This is the blue skin on the sloping control face of a laboratory centrifuge. Datum, mm: middle of the face's top edge; x right, v up the slope.

- The face is R1700 across x and straight along v. Its rounded edges begin at x ±171; at the top at v −1.3 in the middle and 8 at the sides; at the foot at v −74.5 and −60.2.
- A finger scoop cuts in from the top: 90 wide at v −4.5, lowest at v −24.7.
- Bezel openings for keys: 12.7 × 10.7 with fully round ends at x 56 and 88, v −51.3/−38.5/−25.7, and at (120, −51.3); round 14.7 at (152, −25.7).
- Display view 76 × 11 at (−114, −42), over a loose clear pane of 82 × 17 that lies flush with the face. Hold the pane and keep spills out.
- Mark off the three small-key columns, proof against wiping.
- 800 a year.

Flat film can cover this face because it curves in one direction only. I use 0.5 mm self-adhesive polycarbonate, cut by laser, curved to R1700 and then engraved.

The outline follows the face and stops before its rounded edges, by about 1 mm at the foot, since film bent over an edge would peel. It is 341 mm wide. A notch of 67.5 mm radius passes round the finger scoop, about 4 mm clear at its lowest point, so fingers do not catch the film.

The key openings match the bezel's. The display opening is 76 × 11 mm. Its adhesive therefore laps the pane by 3 mm all round, which both holds the pane and seals it.

The marks are grooves 1 mm wide and 0.15 mm deep: a field of 43 × 18 mm round each key column and a rim line 3 mm inside the edge. They leave 0.35 mm of film and cannot be wiped off like ink.

The part in CadQuery (millimetres):

```python
"""Overlay."""

import math
import cadquery as cq

FILM = 0.5
CROWN = 1700
KEYS_X, KEY_COLUMN, KEY_ROW, KEY_MID = 104, 32, 12.8, -38.5
KEY = (12, 10)
RUN_KEY = (14, 14)
KEY_SPOTS = [((c - 1.5) * KEY_COLUMN, r * KEY_ROW) for c, r in [(0, 1), (0, 0), (0, -1), (1, 1), (1, 0), (1, -1), (2, -1), (3, 1)]]
VIEW_AT = (-114, -42)
VIEW = (76, 11)
LINE = (1, 0.15)
OVERLAY_HALF, OVERLAY_TOP, OVERLAY_FOOT, NOTCH_R, NOTCH_Y = 170.5, (-4.5, 3.5), (-73.5, -59.5), 67.5, 38.5  # (middle, end)


def base():
    return cq.Workplane("XY", origin=(0, 0, -12))


def crown(radius):
    """A cylinder along Y, about the axis of the bezel's face."""
    return cq.Workplane("XZ", origin=(0, 100, -CROWN)).circle(radius).extrude(200)


def panel_openings(grow):
    """Key holes and display window, cut along z, square to the middle of the face."""
    tilt = math.asin(KEYS_X / CROWN)
    spots = [(x * math.cos(tilt) + (CROWN - 1) * math.sin(tilt), KEY_MID + y) for x, y in KEY_SPOTS]
    keys = base().pushPoints(spots[:-1]).slot2D(KEY[0] + 2 * grow, KEY[1] + 2 * grow).extrude(24)
    run_key = base().pushPoints(spots[-1:]).circle(RUN_KEY[0] / 2 + grow).extrude(24)
    view = base().center(*VIEW_AT).rect(*VIEW).extrude(24).edges("|Z").fillet(2.5)
    return keys.union(run_key).union(view)


def bowed_edge(middle, end, shift, half):
    """Middle and end height of a bowed edge, moved down by shift and ending at half."""
    radius = (OVERLAY_HALF**2 + (end - middle) ** 2) / (2 * (end - middle))
    return middle - shift, middle + radius - math.sqrt((radius + shift) ** 2 - half**2)


def overlay_outline(inset=0):
    half = OVERLAY_HALF - inset
    top_middle, top_end = bowed_edge(*OVERLAY_TOP, inset, half)
    foot_middle, foot_end = bowed_edge(*OVERLAY_FOOT, -inset, half)
    border = (
        cq.Workplane("XY")
        .moveTo(-half, foot_end)
        .threePointArc((0, foot_middle), (half, foot_end))
        .lineTo(half, top_end)
        .threePointArc((0, top_middle), (-half, top_end))
        .close()
        .val()
    )
    outline = (
        cq.Sketch()
        .face(border)
        .vertices(">Y").fillet(18 - inset)
        .reset()
        .vertices("<Y").fillet(6 - inset)
        .reset()
        .push([(0, NOTCH_Y)])
        .circle(NOTCH_R + inset, mode="s")
        .reset()
        .vertices(cq.selectors.BoxSelector((-NOTCH_R, -NOTCH_R, -1), (NOTCH_R, NOTCH_R, 1)))
        .fillet(8 - inset)
        .reset()
    )
    return base().placeSketch(outline).extrude(24)


def overlay_lines():
    """The sunk lines: a rim, and a field round each of three key columns."""
    rim = overlay_outline(3 - LINE[0] / 2).cut(overlay_outline(3 + LINE[0] / 2))
    spots = [(KEYS_X + (c - 1.5) * KEY_COLUMN, KEY_MID) for c in range(3)]
    outer = base().pushPoints(spots).slot2D(43 + LINE[0], 18 + LINE[0], 90).extrude(24)
    inner = base().pushPoints(spots).slot2D(43 - LINE[0], 18 - LINE[0], 90).extrude(24)
    return rim.union(outer.cut(inner))


engraved = True

blank = overlay_outline().cut(panel_openings(0.35))
overlay = blank.intersect(crown(CROWN + FILM)).cut(crown(CROWN))
if engraved:
    grooves = overlay_lines().cut(crown(CROWN + FILM - LINE[1]))
    overlay = overlay.cut(grooves)

result = overlay
```
